- Keeps splashing water (IP44) out of the electronics housing of a garden robot, at the joint between its lower half and its cover.
- It lies in a groove in the lower half's rim, 6.8 mm wide and 3.4 mm deep. The cover is flat there and closes down onto the rim.
- The groove's inner edge runs through these corners (x across, y along, radius, mm): (±72, −380, R22), (±119, −325, R30), (±119, 117, R24).
- Thirteen screws outside the groove, up to 120 mm apart, pull the plastic cover down. It must not bow open between them.
- Outdoors in summer heat and rain; opened only for repair.
- 20,000 a year.

The cover is plastic and its screws stand up to 120 mm apart, so a low closing force matters more than a hard seal. I choose closed-cell sponge: it yields easily, and water does not soak through it. A solid rubber cord of this size would push the cover up between the screws.

The section is a plain 5 mm round. Closing the joint squeezes it to 3.4 mm, a third of its height, which takes up unevenness in two large mouldings. Its 19.6 mm² stays below the groove's 23 mm², so the cord can spread and the cover still lands on the rim.

It is moulded as an endless ring about 1.41 m long, following the middle of the groove. There is no butt joint to leak and nothing to cut to length. Sponge takes a set in time, so a new ring goes in whenever the housing has been opened.

CAD program (CadQuery, mm):

```python
"""Cover seal."""

import math
import cadquery as cq

TUB_PLAN = [(72, -380, 22), (119, -325, 30), (119, 117, 24)]
GROOVE_W = 6.8
CORD = 5


def both(half):
    """A whole plan from its right half, given front to rear."""
    return [*half, *((-x, *rest) for x, *rest in half[::-1])]


def outline(corners, grow=0):
    """A closed wire through convex corners (x, y, radius), counter-clockwise, set out by grow."""
    points, bends = [cq.Vector(x, y, 0) for x, y, _ in corners], []
    for k, corner in enumerate(corners):
        a = (points[k] - points[k - 1]).normalized()
        b = (points[(k + 1) % len(points)] - points[k]).normalized()
        turn = math.atan2(a.cross(b).z, a.dot(b))
        out = cq.Vector(a.y + b.y, -a.x - b.x, 0).normalized()
        tip = points[k] + out * (grow / math.cos(turn / 2))
        r = corner[2] + grow
        reach, sag = r * math.tan(turn / 2), r / math.cos(turn / 2) - r
        bends.append((tip - a * reach, tip - out * sag, tip + b * reach))
    first = bends[-1][2]
    wire = cq.Workplane("XY").moveTo(first.x, first.y)
    for start, middle, end in bends:
        wire = wire.lineTo(start.x, start.y).threePointArc((middle.x, middle.y), (end.x, end.y))
    return wire.close()


path = outline(both(TUB_PLAN), GROOVE_W / 2)
start = cq.Plane(
    origin=path.val().positionAt(0), xDir=(0, 0, 1), normal=path.val().tangentAt(0)
)
seal = cq.Workplane(start).circle(CORD / 2).sweep(path)

result = seal
```
